The lower shell of a two-slice sandwich maker carries all other parts and forms the lower handle. Datum: centre of the cooking area where the halves meet; x right, y toward the hinge, z up, mm.

- Counter: z −51; four pads, 16 diameter, 2 thick.
- Pan: underside z −9, with a 0.8 strip below its rear; ST2.9 screws at (±55, −59), (±72, 59).
- Hinge leaves: undersides z −11.8; screws at (±76.6, 71.6), (±84, 71.6).
- Handle cover: underside z −5; screws at (±83.5, −72.5), (−26.5, −72.5), (±30, −134).
- Cooking plate: front edge y −65.2.
- Plate catch's spring, under the cover: 6 diameter, x 0, z −10.5, from y −88.5 to −78.5.
- Latch: 27 wide, pivot y −137, z +10.5; pulls up 100 N.
- Wire guard: 7.5 diameter, enters at (26, 69.5, −15) along (0.84, −0.43, −0.33).
- Cord: 6.5 diameter, x −30, z −29; three splices, 4.5 x 25.
- Harness to the lid: four 1.8 wires in a sleeve, 5.5 diameter through the wire guard, clamped flat at (50, 50).
- Thermostat: underside z −28 at (27, 0); may sink 2.
- Pan drains: (±87, 0).
- Fingers: 25 deep, 90 wide.
- 150 °C, steam, spills.
- 200,000 a year.

At 150 °C with spills, a shell that also carries screws and a handle should not soften. I choose phenolic, compression-moulded open side up, with 2.5 mm walls and 2 degrees of draft outside.

The bosses have stepped pilots, so the core pins stay stout. The front pan bosses run under the plate's edge and carry the front share of the bread's force. A bulkhead in front of the hinge bay keeps the cord away from the hot wiring, and a small rack holds the splices low against it.

The latch hooks under a ledge in the handle. The ledge's underside is an arc of 24 mm radius centred 3.5 mm in front of the latch's pivot, so a pull draws the hook inward. Above it, a ramp leads the hanging latch outward as the lid shuts.

A 6 mm post ends 2 mm under the thermostat. Four drains let spills out, two of them below the pan's. The hollow feet reach about 6 mm below the floor and have no drain, so what runs into them stays until it dries. That must change: the pads cover the feet's ends, so each foot needs a 4 mm hole drilled through its outward side at z −44.5, level with the hollow's bottom. The guard's socket and the cord's entry point sideways to the mould's draw, so they are drilled.

CAD program (CadQuery, mm):

```python
"""Base."""

import cadquery as cq
from math import atan2, cos, degrees, radians, tan

SPLIT_Z, HINGE_Y, LID_OPEN = 51, 79, 104
WALL, SHELL_DRAFT, EDGE_R = 2.5, 2, 5
HALF_W, WIDEST_Y, SIDE_R = 116.5, 4, 350
FRONT_Y, FRONT_R, REAR_Y, REAR_R = -146, 116, 84.5, 19
HANDLE_Z, RIM_Z, STEP_Y = -2.5, -11, -66
GRIP_FRONT, GRIP_FRONT_R, GRIP_REAR, GRIP_REAR_R = -129.5, 94, -94.5, 165
GRIP_END_R, GRIP_FLARE = 13, (1.6, 12.5, 125)  # toward the outside: growth, end radius, rear radius
CROWN = [(-150, -13), (-121, -23.5), (-98, -30), (-70, -35.5), (-20, -41), (30, -42.5), (90, -43)]
CROWN_R, CROWN_Z = 500, CROWN[-1][1]
NOTCH_X = 14
KEEPER_Y = -130.5
LEDGE_Y = -141
LEDGE_Z = -13.5
FOOT_D = 17
PAD_H = 2
FRONT_FOOT = (78.5, -50, -23, 23)  # x, y, top, taper
REAR_FOOT = (62, 77, RIM_Z, 2)  # bulges from the rear wall, against tipping with the lid open and a plate out
FEET = [(s * x, *rest) for x, *rest in (FRONT_FOOT, REAR_FOOT) for s in (-1, 1)]
BOSS_D = 7
PILOT_D = 2.5
SCREW_HOLE = 3.2
PILOT_L, SCREW_L, COVER_SCREW_L = 7, 13, 9.5  # under a wider lead-in, so that the core pins stay stout
BULKHEAD_Y = 65  # wall that shuts the wiring off from the hinge bay
DRAIN_D, DRAIN_X = 4, 87
BASE_DRAINS = [(7, -DRAIN_X, 0), (7, DRAIN_X, 0), (DRAIN_D, 0, 55), (DRAIN_D, 0, 73)]  # under the pan's, and at the floor's lowest points; only the hollow feet lie lower
PLATE_Y = 65.2
COVER_Z = HANDLE_Z - WALL
COVER_SCREWS = [(-83.5, -72.5), (83.5, -72.5), (-26.5, -72.5), (-30, -134), (30, -134)]
NECK_W = 7
NECK_Y = -75
TONGUE_T = 1
TONGUE_Z = -10
CATCH_SPRING_D = 6
CATCH_SPRING_L = 10
SHOULDER_Y = NECK_Y - NECK_W / 2
SEAT_Y, CATCH_Z = SHOULDER_Y - CATCH_SPRING_L, TONGUE_Z - TONGUE_T / 2
LATCH_Y = -137
LATCH_Z = -10.5
LEDGE_R, LEDGE_OFFSET = -LATCH_Z - LEDGE_Z, 3.5  # the ledge's underside is a cam of 8 degrees about the shut latch's pin
LEAF_T = 2
LEAF_Z = -9.8
LEAF_X = 72
LEAF_FRONT = 67
LEAF_REAR = 77.5
LEAF_TOE = [(LEAF_X, 69), (67.5, 65), (67.5, 54.5), (77, 54.5), (86, LEAF_FRONT)]  # reaches under the pan's rear screw
EAR_GAP = 0.4
LID_EAR_X = 91.5
BASE_EAR_X = LID_EAR_X + LEAF_T + EAR_GAP
LEAF_SCREWS = [(76.6, 71.6), (84, 71.6)]  # set a little in from the bend
STRIP_T = 0.8
SOCKET, SOCKET_D, SOCKET_DEPTH, SOCKET_BLOCK = (26, 69.5, -15), 7.8, 8, (21, 12)  # the mouth that takes the guard's end
PASSAGE_D, PASSAGE_DEPTH, PASSAGE_X = 6, 27, 50  # the harness's way on from there
PAN_T = 0.5
PAN_Z = -8.5
PAN_FLOOR = -22.75
PAN_FRONT_SCREWS, PAN_REAR_SCREWS = [(-55, -59), (55, -59)], [(-72, 59), (72, 59)]
STRIP_SEAT = PAN_Z - PAN_T - STRIP_T
SENSOR_X = 27
SENSOR_Z = -15.5
SENSOR_H = 12.5
POST_D, POST_Z = 6, SENSOR_Z - SENSOR_H - 2  # stops the thermostat when a finger presses it down
CORD_D, CORD_X, CORD_Z, GROMMET_D = 6.5, -30, -29, 10
INNER_Z = CORD_Z + 1.2  # the cord's hole in the bulkhead; its drill passes over the clamp's rib
ENTRY = [(CORD_Z, GROMMET_D, 5), (INNER_Z, CORD_D + 0.5, 24)]  # height, diameter and depth from the rear wall
CLAMP_Y, CLAMP_PITCH, CLAMP_T, CORD_GAP = 50, 16, 4, 5
HARNESS_GAP = 2.1
CLAMP_Z = CORD_Z + CORD_GAP / 2
HARNESS_CLAMP, CORD_CLAMP = (PASSAGE_X, CLAMP_Y), (CORD_X, 72)  # the cord's is in the cool hinge bay
SPLICE_D = 4.5
SPLICE_X = -9
SPLICE_Y = 59
SPLICE_SEAT = -37.5
BASE = cq.Location((0, 0, SPLIT_Z))
LID = (
    BASE
    * cq.Location((0, HINGE_Y, 0))
    * cq.Location((0, 0, 0), (1, 0, 0), -LID_OPEN)
    * cq.Location((0, -HINGE_Y, 0))
    * cq.Location((0, 0, 0), (0, 1, 0), 180)
)
# with the lid open, the sockets face each other
GUARD_RUN = cq.Vector((LID * cq.Location(SOCKET)).toTuple()[0]) - cq.Vector((BASE * cq.Location(SOCKET)).toTuple()[0])
GUARD_AIM = GUARD_RUN.normalized()


def rect(x0, x1, y0, y1, r=0):
    s = cq.Sketch().push([((x0 + x1) / 2, (y0 + y1) / 2)]).rect(abs(x1 - x0), abs(y1 - y0)).reset()
    if r:
        s = s.vertices().fillet(r).reset()
    return s


def discs(d, places):
    return cq.Sketch().push(places).circle(d / 2).reset()


def drafted(sketch, z0, z1, draft=1):
    """The sketch at z0, narrowing toward z1."""
    body = cq.Workplane().placeSketch(sketch).extrude(abs(z1 - z0), taper=draft)
    if z1 < z0:
        body = body.mirror("XY")
    return body.translate((0, 0, z0))


def bore(places, d, top, depth):
    """Cutter for holes from top downward."""
    return cq.Workplane(origin=(0, 0, top)).pushPoints(places).circle(d / 2).extrude(-depth)


def pilots(places, top, reach):
    """Cutter for stepped holes for tapping screws that reach so far into their bosses."""
    depth = reach + 0.6
    return bore(places, PILOT_D, top, depth).union(bore(places, SCREW_HOLE, top, depth - PILOT_L))


def drill(body, holes):
    """Holes with a point of 118 degrees in the body; each is its mouth, its way, its diameter and its depth."""
    for at, along, d, depth in holes:
        bit = turned([(0, -1), (d / 2, -1), (d / 2, depth), (0, depth + 0.3 * d)])
        body = body.cut(bit.val().moved(cq.Plane(at, normal=along).location))
    return body


def barrel_plan(half_w, y0, y1):
    """Two bowed sides between two straight ends."""
    s = rect(-half_w - 1, half_w + 1, y0, y1)
    for side in (-1, 1):
        centre = cq.Location((side * (half_w - SIDE_R), WIDEST_Y, 0), (0, 0, 1), 90)
        s = s.push([centre]).circle(SIDE_R, mode="i").reset()
    return s


def shell_plan(inset=0):
    centre = FRONT_Y + FRONT_R
    return (
        discs(2 * (FRONT_R - inset), [(0, centre)])
        .face(rect(-2 * HALF_W, 2 * HALF_W, STEP_Y + 14, 2 * REAR_Y))
        .clean()
        .face(barrel_plan(HALF_W - inset, FRONT_Y - 1, REAR_Y - inset), mode="i")
        .reset()
        .vertices(">Y")
        .fillet(REAR_R - inset)
        .reset()
        .vertices("<Y")
        .fillet(100 - inset)
        .reset()
    )


def grip_plan(grow=0, end_r=GRIP_END_R, rear_r=GRIP_REAR_R):
    """The hand opening; smaller radii make it longer."""
    return (
        cq.Sketch()
        .push([(0, GRIP_FRONT + GRIP_FRONT_R)])
        .circle(GRIP_FRONT_R + grow)
        .push([(0, GRIP_REAR + rear_r)])
        .circle(rear_r - grow, mode="s")
        .reset()
        .vertices()
        .fillet(end_r + grow)
        .reset()
    )


def shell_body(inset=0):
    """The solid form of a shell, or with inset the room inside it."""
    deep = 45
    axis_z = CROWN_R + CROWN_Z
    body = (
        cq.Workplane("YZ")
        .spline([(y, z + inset) for y, z in CROWN])
        .lineTo(CROWN[-1][0], 5)
        .lineTo(CROWN[0][0], 5)
        .close()
        .revolve(40, (0, axis_z, 0), (1, axis_z, 0))
        .rotate((0, 0, axis_z), (0, 1, axis_z), -20)
        .intersect(drafted(shell_plan(inset), HANDLE_Z, HANDLE_Z - deep, SHELL_DRAFT))
    )
    body = body.faces("%REVOLUTION").edges().fillet(EDGE_R - inset)
    sections = [
        grip_plan(inset + grow, *radii).moved(cq.Location((0, 0, z)))
        for z, grow, *radii in ((HANDLE_Z, 0), (COVER_Z - 0.5, 0.05), (HANDLE_Z - deep, *GRIP_FLARE))
    ]
    body = body.cut(cq.Workplane().placeSketch(*sections).loft(ruled=True))
    if not inset:
        opening = body.faces("%REVOLUTION").val().innerWires()[0]
        body = body.newObject(opening.Edges()).fillet(1.2)
    return body


def feet(inset=0):
    """Tapered hollow feet, or with inset their hollows."""
    z = PAD_H - SPLIT_Z
    body = cq.Workplane()
    for x, y, top, taper in FEET:
        d = FOOT_D + 2 * (top - z) * tan(radians(taper)) - 2 * inset / cos(radians(taper))
        body = body.union(drafted(discs(d, [(x, y)]), top, z + inset, taper))
    return body


def clamp_screws(x, y):
    return [(x + s * CLAMP_PITCH / 2, y) for s in (-1, 1)]


def clamp_saddle(x, y, gap):
    """Two bosses, and between them the rib on which a cable is squeezed."""
    low, rib = CROWN_Z - 1, rect(x - CLAMP_PITCH / 2, x + CLAMP_PITCH / 2, y - 1.5, y + 1.5)
    return drafted(discs(BOSS_D + 1, clamp_screws(x, y)), low, CLAMP_Z).union(drafted(rib, low, CLAMP_Z - gap))


def splice_rack():
    """A wall keeps the cord's splices against the bulkhead, and a step keeps them off the wet floor"""
    low, x0, x1, wall = CROWN_Z - 1, SPLICE_X - 10, SPLICE_X + 3, SPLICE_Y - SPLICE_D / 2
    return drafted(rect(x0, x1, wall - 3, wall), low, SPLICE_SEAT + 3 * SPLICE_D + 1).union(
        drafted(rect(x0, x1, wall - 1, BULKHEAD_Y - 2), low, SPLICE_SEAT)
    )


def rim_step():
    """Behind the handle the rim drops to make room for plate and pan."""
    return drafted(rect(-2 * HALF_W, 2 * HALF_W, STEP_Y, 2 * REAR_Y), 0, RIM_Z, 3)


def socket_block():
    """Holds the wire guard's end and aims it 25 degrees to the rear; its face is square to the guard"""
    (length, width), turn = SOCKET_BLOCK, degrees(atan2(GUARD_AIM.y, GUARD_AIM.x))
    return (
        drafted(rect(3 - length, 3, -width / 2, width / 2, 1), CROWN_Z - 1, STRIP_SEAT)
        .rotate((0, 0, 0), (0, 0, 1), turn)
        .translate((SOCKET[0], SOCKET[1], 0))
        .cut(cq.Workplane(cq.Plane(SOCKET, normal=GUARD_AIM)).rect(200, 200).extrude(100))
    )


def shell():
    """What base and lid have in common: wall, stepped rim, bulkhead and bosses."""
    low, leaf_seat = CROWN_Z - 1, LEAF_Z - LEAF_T
    leaf = cq.Sketch().face(leaf_plan(BASE_EAR_X).offset2D(0.2)[0])
    pocket = drafted(leaf, LEAF_Z + 1, leaf_seat)  # locates a hinge leaf

    inside = drafted(discs(BOSS_D + 1.2, COVER_SCREWS), low, COVER_Z)
    for x, y in PAN_FRONT_SCREWS:  # these bosses reach under the plate's skirt and carry the bread's force
        inside = inside.union(drafted(rect(x - 4, x + 4, -PLATE_Y, y + 4), low, PAN_Z - PAN_T))
    inside = (
        inside.union(drafted(rect(-HALF_W, HALF_W, BULKHEAD_Y - 3.8, BULKHEAD_Y), 3 - SPLIT_Z, STRIP_SEAT))
        .cut(pocket)
        .cut(pocket.mirror("YZ"))
        .union(socket_block())
        .union(clamp_saddle(*HARNESS_CLAMP, HARNESS_GAP))
    )
    for x, y in PAN_REAR_SCREWS:  # these bosses run fully into the bulkhead
        inside = inside.union(drafted(rect(x - 4, x + 4, y - 4, BULKHEAD_Y - 1), low, leaf_seat))
    for s in (-1, 1):  # hinge blocks
        block = rect(s * LEAF_X, s * (LID_EAR_X - 1), BULKHEAD_Y - 2.5, LEAF_REAR - 1, 2)
        inside = inside.union(drafted(block, low, leaf_seat))
    # rib under the spring
    inside = inside.union(drafted(rect(-2, 2, GRIP_REAR, SEAT_Y + 4), low, CATCH_Z - CATCH_SPRING_D / 2 - 0.5))
    # Walls of the latch notch
    notch = rect(-NOTCH_X - WALL - 0.7, NOTCH_X + WALL + 0.7, FRONT_Y - 5, GRIP_FRONT + 5)
    inside = inside.union(drafted(notch, low, HANDLE_Z + 1)).intersect(shell_body(WALL / 2))

    return (
        shell_body()
        .cut(shell_body(WALL))
        .cut(rim_step())
        .union(inside)
        .cut(pilots(COVER_SCREWS, COVER_Z, COVER_SCREW_L - WALL + 0.4))
        .cut(pilots(PAN_FRONT_SCREWS, PAN_Z - PAN_T, SCREW_L - PAN_T))
        .cut(pilots(PAN_REAR_SCREWS, leaf_seat, SCREW_L - PAN_Z + leaf_seat))
        .cut(pilots([(s * x, y) for x, y in LEAF_SCREWS for s in (-1, 1)], leaf_seat, SCREW_L - LEAF_T))
        .cut(pilots(clamp_screws(*HARNESS_CLAMP), CLAMP_Z, SCREW_L - CLAMP_T))
    )


def shell_holes():
    """Drilled after moulding: the guard's socket and the harness's passage; in the base also the cord entry"""
    holes = [(SOCKET, -GUARD_AIM, d, depth) for d, depth in ((SOCKET_D, SOCKET_DEPTH), (PASSAGE_D, PASSAGE_DEPTH))]
    holes += [((CORD_X, REAR_Y, z), (0, -1, 0), d, depth) for z, d, depth in ENTRY]
    return holes


def across_notch(sketch):
    """A profile seen from the side, extruded well past both walls of the latch notch."""
    return cq.Workplane("YZ", origin=(-2 * NOTCH_X, 0, 0)).placeSketch(sketch).extrude(4 * NOTCH_X)


def keeper_ramp():
    """The sloping notch that turns a hanging latch outward and leads it to its ledge."""
    return (
        cq.Workplane("YZ", origin=(-2 * NOTCH_X, 0, 0))
        .polyline([(FRONT_Y - 5, RIM_Z), (LEDGE_Y, RIM_Z), (KEEPER_Y, HANDLE_Z), (KEEPER_Y, 0), (FRONT_Y - 5, 0)])
        .close()
        .extrude(4 * NOTCH_X)
        .intersect(drafted(rect(-NOTCH_X - 0.5, NOTCH_X + 0.5, FRONT_Y - 4, GRIP_FRONT), 0, LEDGE_Z))
    )


def base_moulding():
    middle = shell_body(WALL / 2)
    inside = (  # for the cord and the thermostat
        clamp_saddle(*CORD_CLAMP, CORD_GAP)
        .union(splice_rack())
        .union(drafted(discs(POST_D, [(SENSOR_X, 0)]), CROWN_Z - 1, POST_Z))
        .intersect(middle)
    )
    body = (
        feet()
        .cut(middle)
        .union(shell())
        .union(inside)
        .cut(feet(WALL))
        .cut(pilots(clamp_screws(*CORD_CLAMP), CLAMP_Z, SCREW_L - CLAMP_T))
    )
    for d, x, y in BASE_DRAINS:
        body = body.cut(bore([(x, y)], d, PAN_FLOOR, SPLIT_Z / 2))
    room = (  # room for the hook, under and in front of the ledge
        across_notch(rect(LEDGE_Y, GRIP_FRONT + 5, -30, LEDGE_Z + 3))
        .cut(across_notch(discs(2 * LEDGE_R, [(LATCH_Y - LEDGE_OFFSET, -LATCH_Z)])))
        .union(across_notch(rect(FRONT_Y - 5, LEDGE_Y, -30, RIM_Z)))
        .intersect(drafted(rect(-NOTCH_X - 1, NOTCH_X + 1, FRONT_Y - 4, GRIP_REAR), -31, 0))
    )
    return body.cut(keeper_ramp()).cut(room)


def leaf_plan(bend_x):
    points = [*LEAF_TOE, (bend_x, LEAF_FRONT), (bend_x, LEAF_REAR), (LEAF_X, LEAF_REAR)]
    outline = cq.Wire.makePolygon([cq.Vector(x, y) for x, y in points], close=True)
    return outline.fillet2D(2, [v for v in outline.Vertices() if v.X < bend_x - 1])


def turned(profile):
    return cq.Workplane("XZ").polyline(profile).close().revolve(360, (0, 0, 0), (0, 1, 0))


result = drill(base_moulding(), shell_holes())
```
